Under the front of an indoor robot car, a trailing wheel swivels freely through full turns with up to 5 N on it, and this part joins the wheel to the swivel. From the swivel axis at the height of the bearing balls' centres, seventeen 3 mm balls run on a radius of 8.5 mm and rest on this part, with the fixed race above them 0.45 mm up; a 6 mm rivet passes down the axis, and a 12 mm retainer below must keep the part from dropping. The wheel, 26 mm across with a hub 15.6 wide, turns on a 5 mm axle 16 mm behind the axis and 18.9 mm below the balls' centres; 20,000 are wanted a year.

Race, roof and legs can all come from one piece of sheet. DC01 draws well, and at 1 mm thick it is ample for 5 N; stamping suits the volume, and zinc keeps off rust.

The roof is a shallow round cup, 27 mm across, with the ball groove pressed into it. The groove's radius is 1.6 mm against the ball's 1.5, so the balls roll without jamming, and its 32° sides centre the fork. The roof's top lies 0.45 mm below the balls' centres, which leaves 0.9 mm between the two races.

Behind the cup the sides run on as two flat legs, 16 mm apart inside, which gives the hub 0.2 mm a side. They sweep down to round eyes of 4.8 mm radius with 5.1 mm axle holes. A skirt 4.6 mm deep round the front stiffens the roof. The rivet's hole is 6.2 mm, so the fork turns freely round it.

The model, in OpenSCAD:

```openscad
// Caster fork. The origin is on the swivel axis, 3.85 mm above the balls' centres; z points up and x back toward the wheel.

$fn = 96;
eps = 0.01;

CASE_H = 22.5;
TYRE_D = 65;
PLATE_T = 1.2;
DISH_DEPTH = 2.2;
RACE_GAP = 0.9;
TRACK_R = 8.5;
BALL_D = 3;
GROOVE_PLAY = 0.1;
GROOVE_SLOPE = 32;
FORK_T = 1;
FORK_R = 13.5;
FORK_W = 18;
FORK_BEND = 2.2;
FORK_CREASE = 3;
FORK_SKIRT = 4.6;
FORK_EYE = 4.8;
FORK_BACK = 12;
TRAIL = 16;
ROLLER_D = 26;
AXLE_D = 5;
RIVET_D = 6;
RUN_PLAY = 0.2;
SLIP = 0.1;
SPACER_L = 8;
AXLE_Z = TYRE_D / 2;
DECK_Z = AXLE_Z + CASE_H / 2;
CASTER_Z = DECK_Z - SPACER_L;
ROLLER_Z = ROLLER_D / 2 - CASTER_Z;
DISH_UNDER = -DISH_DEPTH - PLATE_T;
FORK_TOP = DISH_UNDER - RACE_GAP;
BALL_Z = DISH_UNDER - RACE_GAP / 2;

function arc(centre, radius, from, to, steps = 24) =
    [for (i = [0:steps]) let (a = from + (to - from) * i / steps)
        centre + radius * [cos(a), sin(a)]];

// Sheet that is flat at level out to end_r, with a groove for the balls
module race_section(level, thickness, end_r) {
    groove_r = BALL_D / 2 + GROOVE_PLAY;
    slope = GROOVE_SLOPE;
    apex = BALL_Z - (BALL_D / 2 + 0.02 + groove_r * (1 / cos(slope) - 1));
    half = abs(apex - level) / tan(slope);
    shoulder = thickness + 0.6;
    shoulder_x = half + shoulder * tan(slope / 2);
    inner = [TRACK_R - shoulder_x, level - shoulder];
    groove = [TRACK_R, apex + groove_r / cos(slope)];
    outer = [TRACK_R + shoulder_x, level - shoulder];
    polygon(concat(
        [[0, level]],
        arc(inner, shoulder, 90, 90 - slope),
        arc(groove, groove_r, 270 - slope, 270 + slope),
        arc(outer, shoulder, 90 + slope, 90),
        [[end_r, level], [end_r, level - thickness]],
        arc(outer, shoulder - thickness, 90, 90 + slope),
        arc(groove, groove_r + thickness, 270 + slope, 270 - slope),
        arc(inner, shoulder - thickness, 90 - slope, 90),
        [[0, level - thickness]]
    ));
}

// Half of an upright section with a rounded top edge
module bent_section(width, top, depth, bend) {
    polygon(concat(
        [[0, top - depth], [width, top - depth]],
        arc([width - bend, top - bend], bend, 0, 90),
        [[0, top]]
    ));
}

// The fork's outside, or with inset its inside: a round cup with a flat-sided tail.
module fork_block(inset, depth) {
    top = FORK_TOP - inset;
    bend = FORK_BEND - inset;
    crease = FORK_CREASE + inset;
    crease_y = FORK_W / 2 + FORK_CREASE;
    crease_x = sqrt(pow(FORK_R + FORK_CREASE, 2) - pow(crease_y, 2));

    rotate_extrude()
        bent_section(FORK_R - inset, top, depth, bend);

    rotate([90, 0, 90])
        linear_extrude(2 * TRAIL - inset)
            hull() {
                bent_section(FORK_W / 2 - inset, top, depth, bend);
                mirror([1, 0]) bent_section(FORK_W / 2 - inset, top, depth, bend);
            }

    // Creases between the cup and the tail
    for (side = [0, 1])
        mirror([0, side, 0])
            difference() {
                translate([0, 0, top - depth])
                    linear_extrude(depth)
                        polygon([[0, 0], [crease_x, 0], [crease_x, crease_y]]);
                translate([crease_x, crease_y, 0])
                    rotate_extrude()
                        polygon(concat(
                            [[0, top - depth - 1], [crease, top - depth - 1]],
                            arc([crease + bend, top - bend], bend, 180, 90),
                            [[crease + bend, top + 1], [0, top + 1]]
                        ));
            }
}

// The drawn form of the fork, before it is trimmed.
module fork_shell(depth) {
    flat_r = FORK_R - FORK_BEND - 0.05;
    difference() {
        fork_block(0, depth);
        fork_block(FORK_T, depth);
        cylinder(r = flat_r - eps, h = 2 * depth, center = true);
    }
    rotate_extrude()
        race_section(FORK_TOP, FORK_T, flat_r);
}

// Side outline: a low skirt in front that sweeps down into the legs
module side_outline() {
    skirt = FORK_TOP - FORK_SKIRT;
    eye = arc([TRAIL, ROLLER_Z], FORK_EYE, 5, -150, 62);
    sweep_start = [-4, skirt];
    reach = eye[len(eye) - 1] - sweep_start;
    sweep_r = (reach * reach) / (2 * abs(reach[1]));
    sweep_end = atan2(reach[1] + sweep_r, reach[0]);
    polygon(concat(
        [
            [-FORK_R - 1, skirt],
            [-FORK_R - 1, 0],
            [FORK_BACK, 0],
            [FORK_BACK, FORK_TOP - FORK_BEND],
            [TRAIL + 3.5, skirt]
        ],
        eye,
        [for (i = [1:48]) let (a = sweep_end + (90 - sweep_end) * i / 48)
            sweep_start + [sweep_r * cos(a), sweep_r * (sin(a) - 1)]]
    ));
}

difference() {
    intersection() {
        fork_shell(FORK_TOP - ROLLER_Z + FORK_EYE + 1);
        rotate([90, 0, 0])
            linear_extrude(2 * (FORK_R + 1), center = true)
                side_outline();
    }
    cylinder(d = RIVET_D + RUN_PLAY, h = 4 * FORK_R, center = true);
    translate([TRAIL, 0, ROLLER_Z])
        rotate([90, 0, 0])
            cylinder(d = AXLE_D + SLIP, h = 2 * FORK_W, center = true);
}
```
